The brush roller of a robot vacuum is turned from its right end by a gear train in a closed case. Design the half that carries motor and train. Datum: the roller axis and the motor's mounting face; "out" is to the right.

- On a line rising forward at 40°: idler at 13.5 mm, double gear at 24, motor at 40.5. Tip radii: output gear 7.3 mm, idler 7.3, double gear 13, motor pinion 4.6.
- Gears lie between 2.8 and 12.6 mm out; a flat cover closes the case at 13.
- Output bush: 14 mm outside, from 0 to 2.5 mm out.
- Idler pin: 3 mm, held at this end only, with 45 N on it 5.4 mm out when the roller jams. Double gear's pin: 2 mm, from 0.7 mm out.
- Motor: 27.7 mm across, 85 g, pilot boss 10 mm, two M2.5 threads 16 mm apart, across the line.
- Two posts take 2.9 mm screws from above, 6.5 mm inboard: 5 mm forward and 28.8 up; 49 forward and 10.8 up.
- Nothing may hang more than 10.2 mm below the roller axis.
- The roller's tunnel, which reaches 21 mm forward of the roller axis and 21 above it, ends in a wall 1 mm inboard of the motor's mounting face.
- 500,000 a year.

The idler's pin decides the material. It stands out from one wall, in a seat of which the hole's lead-in and the pin's chamfer, 0.3 mm each, leave 2.7 mm to bear. 45 N at that lever press it with about 60 MPa at the edge. Plain ABS yields at 40 to 45, so I mould the case in glass-filled PBT, which stands about 120.

The floor is 2 mm thick. A boss on both sides of it makes the idler's seat 3.3 mm long; low bosses inside serve the other pin and the bush. The wall, 1.8 mm thick, follows the gears. Round the output it has a radius of 9.5 mm, which stays inside the 10.2 mm allowed below the axis.

A 10.1 mm hole centres the motor, and two holes of 2.7 mm take its screws. Three posts inside the mould's draw take the cover's screws.

The mounting posts stand inboard, so two feet reach 10.5 mm back from the motor face, each on a web in the plane of the floor. Their screw holes lie across the mould's draw, and a straight pin forms each.

The part in FreeCAD (millimetres):

```python
"""Roller case: x forward, y up and z out, from the roller axis and the motor's mounting face.

ROLLER_Y, ROLLER_Z, GEARBOX_X and GEARBOX_FEET are places in the robot, whose x is to the right, y forward and z up."""

import math
import FreeCAD as App
import Part
from FreeCAD import Vector

SIDES = (1, -1)  # of the line of gears
WALL = 2
DRAFT = 0.6
LEAN = math.tan(math.radians(DRAFT))
ROLLER_Y = -35
ROLLER_Z = 17.2
ROLLER_MODULE, ROLLER_TEETH = 0.6, dict(pinion=13, gear=42, small=12, idler=23, output=22)
IDLER_AT = ROLLER_MODULE * (ROLLER_TEETH["output"] + ROLLER_TEETH["idler"]) / 2
CLUSTER_AT = IDLER_AT + ROLLER_MODULE * (ROLLER_TEETH["idler"] + ROLLER_TEETH["small"]) / 2
MOTOR_AT = CLUSTER_AT + ROLLER_MODULE * (ROLLER_TEETH["gear"] + ROLLER_TEETH["pinion"]) / 2
GEARBOX_X, GEARBOX_W, GEARBOX_RISE, GEARBOX_R = 78, 13, 40, 9.5
SOCKET_BUSH = (11, 14, 2.5)
IDLER_PIN = (3, 9)
IDLER_PIN_Z = -0.7
GEARBOX_FEET = [(71.5, -30, 46), (71.5, 14, 28)]
GEARBOX_SCREWS = [(9, 12.7), (33, -16.2), (55.6, 0)]
PIN_SEAT = 1.97
SMALL_PILOT = 1.75  # for thread-forming screws of 2.2


def polar(r, angle, centre=(0, 0)):
    return centre[0] + r * math.cos(math.radians(angle)), centre[1] + r * math.sin(math.radians(angle))


def rotated(point, angle, origin=(0, 0)):
    return polar(math.hypot(*point), angle + math.degrees(math.atan2(point[1], point[0])), origin)


def wrap(circles, z):
    """The wire that a band makes round circles (x, y, r), taken counterclockwise, at level z."""
    pairs = list(zip(circles, circles[1:] + circles[:1]))
    normals = [math.degrees(math.atan2(b[1] - a[1], b[0] - a[0]) - math.acos((a[2] - b[2]) / math.hypot(b[0] - a[0], b[1] - a[1])))
               for a, b in pairs]
    arcs = []
    for (x, y, r), start, end in zip(circles, normals[-1:] + normals, normals):
        middle = start + (end - start) % 360 / 2
        arcs.append([Vector(*polar(r, angle, (x, y)), z) for angle in (start, middle, end)])
    edges = []
    for arc, following in zip(arcs, arcs[1:] + arcs[:1]):
        edges.append(Part.Arc(*arc).toShape())
        edges.append(Part.LineSegment(arc[2], following[0]).toShape())
    return Part.Wire(edges)


def boss(d, point, z0, z1):
    """A disc at level z0, extruded to z1; it narrows on the way by its draft."""
    height = abs(z1 - z0)
    return Part.makeCone(d / 2, d / 2 - LEAN * height, height, Vector(*point, z0), Vector(0, 0, 1 if z1 > z0 else -1))


def bores(d, points, mouth, floor, lead=0.3):
    """Holes with a lead-in at the mouth: straight, but for the screws' pilots, which have draft."""
    way = 1 if floor > mouth else -1
    narrowing = LEAN * abs(floor - mouth) if d == SMALL_PILOT else 0
    profile = [(0, mouth), (d / 2 + lead, mouth), (d / 2, mouth + way * lead), (d / 2 - narrowing, floor), (0, floor), (0, mouth)]
    face = Part.Face(Part.makePolygon([Vector(r, 0, z) for r, z in profile]))
    hole = face.revolve(Vector(0, 0, 0), Vector(0, 0, 1), 360)
    return [hole.translated(Vector(*point, 0)) for point in points]


def gearbox_plan(inset, z):
    middle = (*polar(CLUSTER_AT, GEARBOX_RISE), 15.5 - inset)
    return wrap([(0, 0, GEARBOX_R - inset), middle, (*polar(MOTOR_AT, GEARBOX_RISE), 14 - inset), middle], z)


def gearbox_prism(inset, z0, z1):
    """The gearbox's plan at level z0, drawn to z1 with draft."""
    return Part.makeLoft([gearbox_plan(inset, z0), gearbox_plan(inset + LEAN * abs(z1 - z0), z1)], True, True)


GEARBOX_BOSSES = [rotated(point, GEARBOX_RISE) for point in GEARBOX_SCREWS]
ROLLER_MOTOR_SCREWS = [rotated((MOTOR_AT, 8 * k), GEARBOX_RISE) for k in SIDES]
IDLER, CLUSTER, ROLLER_MOTOR = (polar(r, GEARBOX_RISE) for r in (IDLER_AT, CLUSTER_AT, MOTOR_AT))


def foot_holes(reach=3):
    return [Part.makeCylinder(1.6, reach + 0.5, Vector(y - ROLLER_Y, z - ROLLER_Z - 0.5, x - GEARBOX_X), Vector(0, 1, 0))
            for x, y, z in GEARBOX_FEET]


def make_roller_case():
    case = gearbox_prism(0, 0, GEARBOX_W)
    parts = [boss(5, point, 0, GEARBOX_W) for point in GEARBOX_BOSSES]
    for x, y, z in GEARBOX_FEET:  # feet on webs
        u, v = y - ROLLER_Y, z - ROLLER_Z
        if u < CLUSTER[0]:
            web = [(u - 4.5, v + WALL), (u - 4.5, v), (CLUSTER[0], CLUSTER[1] - 5), (ROLLER_MOTOR[0], ROLLER_MOTOR[1] + WALL)]
        else:
            web = [(CLUSTER[0], v), (u + 4.5, v), (u + 4.5, v + WALL), (ROLLER_MOTOR[0] + 10, ROLLER_MOTOR[1])]
        face = Part.Face(Part.makePolygon([Vector(*point, 0) for point in web + web[:1]]))
        parts.append(face.extrude(Vector(0, 0, WALL)))
        spare = LEAN * (GEARBOX_X - x)
        length = GEARBOX_X - x + 4
        narrowing = LEAN * length
        low, high = v - spare, v + WALL + spare
        foot = Part.makeWedge(u - 4.5, 0, low, low + narrowing, u - 4.5 + narrowing,
                              u + 4.5, length, high, high - narrowing, u + 4.5 - narrowing)
        parts.append(foot.rotated(Vector(0, 0, 0), Vector(1, 0, 0), -90))
    case = case.multiFuse(parts).removeSplitter()

    # a pocket's room with its inside corners
    room = gearbox_prism(1.8, GEARBOX_W, WALL)
    room = room.makeFillet(0.9, [e for e in room.Edges if all(abs(p.Z - WALL) < 1e-5 for p in e.Vertexes)])
    case = case.cut(room)

    case = case.multiFuse([
        boss(7, IDLER, WALL, 2.6),
        boss(7, IDLER, 0, IDLER_PIN_Z),
        boss(5, CLUSTER, WALL, 2.6),
        boss(2 * GEARBOX_R - 2, (0, 0), WALL, SOCKET_BUSH[2]),
    ]).removeSplitter()
    holes = [
        *foot_holes(),
        *bores(SOCKET_BUSH[1] - 0.04, [(0, 0)], SOCKET_BUSH[2], 0),
        *bores(IDLER_PIN[0] - 0.03, [IDLER], 2.6, IDLER_PIN_Z),
        *bores(PIN_SEAT + 0.01, [CLUSTER], 2.6, 0.7),
        *bores(10.1, [ROLLER_MOTOR], 0, WALL),
        *bores(2.7, ROLLER_MOTOR_SCREWS, WALL, 0),
        *bores(SMALL_PILOT, GEARBOX_BOSSES, GEARBOX_W, 1.5),
    ]
    return case.cut(holes).removeSplitter()


result = make_roller_case()
Part.show(result)
```
